A hand-turned planetary stage needs its fixed outer gear. Three planets of 21 teeth, module 3 and 20° pressure angle, their teeth thinned by 0.2 mm for backlash, run on a circle of 63 mm radius round a sun of the same size. The gear sits in a case bored to 236.3 mm, against a shoulder, and a lid is clamped on its other face by six M6 screws on a 217 mm circle. Measured from the shoulder towards the lid, the planets' teeth end at 15 mm and their pin heads reach 18.2; the lid must clear those. A handwheel turns the sun at about 20 rpm, and the gear has to take 225 N m. 40 a year are needed.

The planets' path fixes the tooth count: (63 + 31.5) × 2/3 = 63 teeth. At hand speed, noise and fine accuracy matter little, so the teeth are laser-cut together with the blank from C45 plate. That saves shaping an internal gear. The price is looser flanks, so the ring's gaps are cut 0.4 mm wider, which with the planets' thinned teeth makes 0.6 mm of backlash, and each flank is a simple arc through the involute.

The plate is 20 mm thick. It also spaces the lid, and keeps it 1.8 mm off the pin heads.

Each planet pushes with 225/0.0945/3 = 794 N. On 15 mm of shared tooth width, that is about 53 MPa at the root of a planet's tooth, and the ring's teeth are thicker there.

The outside is 236 mm, a slip fit in the case. Six 6.6 mm holes let the lid's screws pass, with at least 6 mm of steel on either side.

The part in build123d (millimetres):

```python
"""Ring gear. Its face on the case's shoulder is at z = -40, and the lid lies on the other face, at z = -60."""

import math
from build123d import *

SIDES = (-1, 1)
UP = (0, 0, 1)
ON, UNDER = (Align.CENTER, Align.CENTER, Align.MIN), (Align.CENTER, Align.CENTER, Align.MAX)
CLEAR = {3: 3.4, 4: 4.5, 5: 5.5, 6: 6.6, 8: 9, 10: 11, 12: 13.5}  # ISO 273 medium
MODULE = 3
RING_TEETH = 63
RING_BACKLASH = 0.4
RING_D, RING_PCD, RING_AT, RING_T, LID_T = 236, 217, -60, 20, 12


def circle_of(place, pcd, count, start=0):
    """Seats on a bolt circle about the z axis of a place."""
    return [place * Rot(0, 0, start + 360 * k / count) * Pos(pcd / 2, 0, 0) for k in range(count)]


def turned_over(z):
    return Pos(0, 0, z) * Rot(180, 0, 0)


def polar(r, angle):
    return r * math.cos(math.radians(angle)), r * math.sin(math.radians(angle))


def holes(seats, d, depth, start=0):
    """Plain holes, from start to depth under each seat."""
    with Locations(*[s * Pos(0, 0, -start) for s in seats]):
        Cylinder(d / 2, depth - start, align=UNDER, mode=Mode.SUBTRACT)


def flank(module, teeth, tip, root, backlash):
    """One involute flank from root to tip, as (radius, degrees from the tooth's middle)."""
    pitch = module * teeth / 2
    base = pitch * math.cos(math.radians(20))
    involute = lambda r: math.tan(math.acos(base / r)) - math.acos(base / r)
    low = max(base, root)
    radii = [low + (tip - low) * (k / 5) ** 1.5 for k in range(6)]
    return [(r, math.degrees((math.pi * module / 2 - backlash) / (2 * pitch) + involute(pitch) - involute(r))) for r in radii]


RING_HOLES = circle_of(turned_over(RING_AT - LID_T), RING_PCD, 6, 30)
RING_TIP, RING_ROOT = MODULE * (RING_TEETH / 2 - 0.8), MODULE * (RING_TEETH / 2 + 1.25)


def ring_teeth():
    """The face inside the ring gear, with a gap on +x; each flank is an arc through the involute."""
    side, step, edges = flank(MODULE, RING_TEETH, RING_ROOT, RING_TIP, -RING_BACKLASH), 360 / RING_TEETH, []
    at = lambda r, a: Vector(*polar(r, a), RING_AT)
    (_, wide), (_, narrow) = side[0], side[-1]
    for a in (k * step for k in range(RING_TEETH)):
        edges += [Edge.make_three_point_arc(*[at(r, a + s * w) for r, w in (side[0], side[3], side[-1])]) for s in SIDES]
        edges += [Edge.make_line(at(RING_ROOT, a - narrow), at(RING_ROOT, a + narrow)), Edge.make_line(at(RING_TIP, a + wide), at(RING_TIP, a + step - wide))]
    return Face(Wire.combine(edges)[0])


with BuildPart() as ring:
    with Locations((0, 0, RING_AT)):
        Cylinder(RING_D / 2, RING_T, align=ON)
    extrude(ring_teeth(), amount=RING_T, dir=UP, mode=Mode.SUBTRACT)
    holes(RING_HOLES, CLEAR[6], LID_T + RING_T)

result = ring.part
```
